Each front suspension arm of a light car swings on a fixed steel pin. This part is the arm's inboard end, which turns about the pin.

Datum: the middle of the part, on the pin's axis.

- The pin has a diameter of 16 mm.
- The part and its bushes share a gap of 304 mm between two fixed faces, with 0.2 mm of end play.
- A plastic bush goes into each end: 16 mm bore, 18 mm outside, 16 mm long, with a flange 24 mm across and 1 mm thick.
- The arm's two steel legs, 18 mm tubes, are welded on 132 mm to either side of the middle, 26 degrees off square.
- In a full stop: 1.6 kN along the pin, and 1.6 kN sideways on each bush.
- Road spray. Four a year.

Weld heat decides how this is made. The legs join 132 mm from the middle, right over the inner ends of the bush seats, and would pull a finished bore out of round. So the sleeve is sawn from S235 tube, faced and bored, and its seats are reamed to size only after welding.

The length follows from the gap: 304 less 0.2 of play and two 1 mm flanges leaves 301.8 mm.

The tube is 25 mm outside, which backs the whole 24 mm flange when the arm is thrust along the pin. Its 4 mm wall leaves a 17 mm bore, clear of the pin by 0.5 mm all round. Each seat is 18 mm across and 20 mm deep, 4 mm more than the bush, so that the bush seats on its flange. Sideways a bush carries 1,600 / (16 x 16) = 6 MPa.

The part in CadQuery (millimetres):

```python
"""Wishbone sleeve."""

import cadquery as cq

SIDES = (1, -1)
BAY = 320
CASTER_SET = 8  # a spacer twice this long on the pin shortens the 320 mm bay to the gap of 304
SLEEVE_D = 25
SLEEVE_WALL = 4
BUSH_D = 18
BUSH_L = 16
BUSH_FLANGE = 1
END_PLAY = 0.2

span = BAY - 2 * CASTER_SET

half = (span - END_PLAY) / 2 - BUSH_FLANGE
tube = (
    cq.Workplane("XY")
    .circle(SLEEVE_D / 2)
    .circle(SLEEVE_D / 2 - SLEEVE_WALL)
    .extrude(half, both=True)
)
for s in SIDES:
    bush_seat = (
        cq.Workplane("XY", origin=(0, 0, s * half))
        .circle(BUSH_D / 2)
        .extrude(-s * (BUSH_L + 4))
    )
    tube = tube.cut(bush_seat)

result = tube
```
